Each bioreactor stands on four of these uprights, so we need 1,200 a year. They hold a steel collar, from which the glass vessel hangs, above a base plate.

Heights are from the bench. The base plate's top face is at 10 mm; an M6 countersunk screw comes up through it and projects 12 mm. The collar's underside is at 499 mm. It is 10 mm thick and has an 8 mm hole for each upright, with an M5 set screw from the side at half its thickness.

The full unit weighs 395 N, about 100 N on each upright. When it is carried by the collar, the base hangs from them with about 6 N each. A sensor case with 10.4 mm round seats slides along them between base and collar, and is clamped by the tip of an M5 knob. They go through steam at 121 °C.

The collar's height and level depend on this part's length, so I let a shoulder set them. The rod is 10 mm thick and 489 mm long from foot to shoulder. Above that a 7.94 mm pin, 10 mm long, fills the collar's hole, where the set screw bears on it and keeps the base from dropping off when the unit is lifted.

It is turned from 304 and passivated. The 10 mm diameter runs unbroken from base to collar, so the sensor case can slide and clamp anywhere.

Even taken as free at the top, the rod buckles only at about π² x 193,000 x 491 / (2 x 489)² = 980 N, against 100 N of load. The shoulder bears 100 N on 28 mm², or 3.5 MPa.

The foot is tapped M6, 14 mm deep, so the screw's 12 mm never reaches the end of the thread.

The part in build123d (millimetres):

```python
"""Leg, pin upward. Its foot is at z = 0, which is 10 mm above the bench."""

from build123d import *

MAT_T = 2
BASE_T = 8
BASE_TOP = MAT_T + BASE_T
LEG_D = 10
LEG_PIN = 8
LEG_TAP = 14
COLLAR_T = 10
COLLAR_TOP = 509
COLLAR_Z = COLLAR_TOP - COLLAR_T
CUT = Mode.SUBTRACT


def turned(*profile, mode=Mode.ADD):
    """Revolves corners (diameter, z) about Z into the part being built."""
    with BuildPart() as body:
        with BuildSketch(Plane.XZ):
            with BuildLine():
                Polyline(*dict.fromkeys((d / 2, z) for d, z in profile), close=True)
            make_face()
        revolve(axis=Axis.Z)
    add(body.part, mode=mode)


def barrel(d, z0, z1, low=0, high=0, mode=Mode.ADD):
    """A round step from z0 up to z1, its low and high edges chamfered; a negative chamfer flares, as at a bore's mouth."""
    turned((0, z0), (d - 2 * low, z0), (d, z0 + abs(low)), (d, z1 - abs(high)), (d - 2 * high, z1), (0, z1), mode=mode)


def tapped(d, pitch, mouth, depth):
    """A blind tapped hole that goes up from its mouth, drilled two pitches deeper."""
    core, end = d - pitch, mouth + depth + 2 * pitch
    turned((0, mouth), (d, mouth), (d, mouth + depth), (core, mouth + depth), (core, end), (0, end + 0.18 * core), mode=CUT)


length = COLLAR_Z - BASE_TOP
with BuildPart() as leg:
    barrel(LEG_D, 0, length, low=0.3)
    barrel(LEG_PIN - 0.06, length, length + COLLAR_T, high=0.5)
    tapped(6, 1, 0, LEG_TAP)

result = leg.part
```
